We need the middle of a welding robot's pedestal: the part that carries the top plate above the floor plate. Take the robot's upright axis as datum, with z = 0 on the floor plate's upper face. The top plate's underside is at z = 215 mm. Both plates are mild steel, 45 mm thick and 1,000 mm across, and stay joined to this part for good.

The robot's foot is bolted to the top plate at four points 212 mm from the axis. Other bolts pass through the top plate's edges from 470 mm outwards, and their nuts must be reached from outside, so stay within 440 mm of the axis. The top plate also has twelve 22 mm through holes for the M20 bolts of other robots' bases: ten within 336 mm of the axis, and two 378 mm from it.

It carries 6 kN of weight and a tilting moment of 4 kN m from any side in work, or 30 kN m when the arm hits an end stop. In work it may move the torch, 2.3 m out, by 0.02 mm at most. Spatter and grinding dust reach it. We build 1,200 a year.

The moment can come from any side, so a round drum suits it: it is equally stiff all round. A box of four plates would need four upright seams; a rolled strip needs one.

I make it from 10 mm S235, which welds readily to the mild steel plates. A strip 215 mm wide and about 2,324 mm long is laser-cut and rolled to 750 mm outside diameter, with a 1 mm gap for the closing weld. Fillets round the outside then join it to both plates, and paint follows.

The 375 mm radius puts the wall outside the foot bolts and leaves 95 mm to the centres of the nearest edge bolts, for a spanner.

A closed drum spoils through holes for other robots. Ten open into it, where no nut can be reached; the two at 378 mm span 367 to 389 mm, so they end on the wall and cut into its upper fillet. I therefore ask the top plate's designer to have all twelve tapped M20 from above instead, with 30 mm of thread in blind holes 38 mm deep, their bottoms milled flat, as a drill's point would run 5 mm deeper. That needs no nuts, so the drum stays closed, and it leaves 7 mm of plate over the weld. The top plate must not be drilled until its drawing shows this: with through holes, this drum spoils all twelve.

In a crash the wall sees 30 × 10⁶ / (π × 370² × 10) = 7 MPa, so strength does not settle its thickness. In work the drum leans 4 × 10⁶ × 215 / (210,000 × 1.59 × 10⁹) = 2.6 × 10⁻⁶ rad, which is 0.006 mm at the torch.

CAD program (build123d, mm):

```python
"""Pedestal drum."""

import math
from build123d import *

PEDESTAL_H = 305


def turns(corners):
    """Each corner (u, v, size) of a closed outline, with the ways to the corner before and the one after."""
    points = [Vector(c[0], c[1]) for c in corners]
    for k, (p, c) in enumerate(zip(points, corners)):
        yield p, points[k - 1] - p, points[(k + 1) % len(points)] - p, c[2] if len(c) > 2 else 0


def chamfered(profile):
    """The points of a turned profile (radius, z, chamfer)."""
    points = []
    for p, a, b, size in turns(profile):
        points += [p + a.normalized() * size, p + b.normalized() * size] if size else [p]
    return [(round(p.X, 4), round(p.Y, 4)) for p in points]


def half_section(profile, place=Location()):
    return place * Face(Wire.make_polygon([(r, 0, z) for r, z in chamfered(profile)]))


def tube(r0, r1, z0, z1, edge=0):
    return [(r0, z0, edge if r0 else 0), (r1, z0, edge), (r1, z1, edge), (r0, z1, edge if r0 else 0)]


PLATE_T = 45
DRUM_R = 375
DRUM_T = 10
DRUM_SEAM = 1
DRUM_H = PEDESTAL_H - 2 * PLATE_T

with BuildPart() as drum:
    gap = math.degrees(DRUM_SEAM / DRUM_R)
    revolve(half_section(tube(DRUM_R - DRUM_T, DRUM_R, 0, DRUM_H)), Axis.Z, 360 - gap)

result = drum.part
```
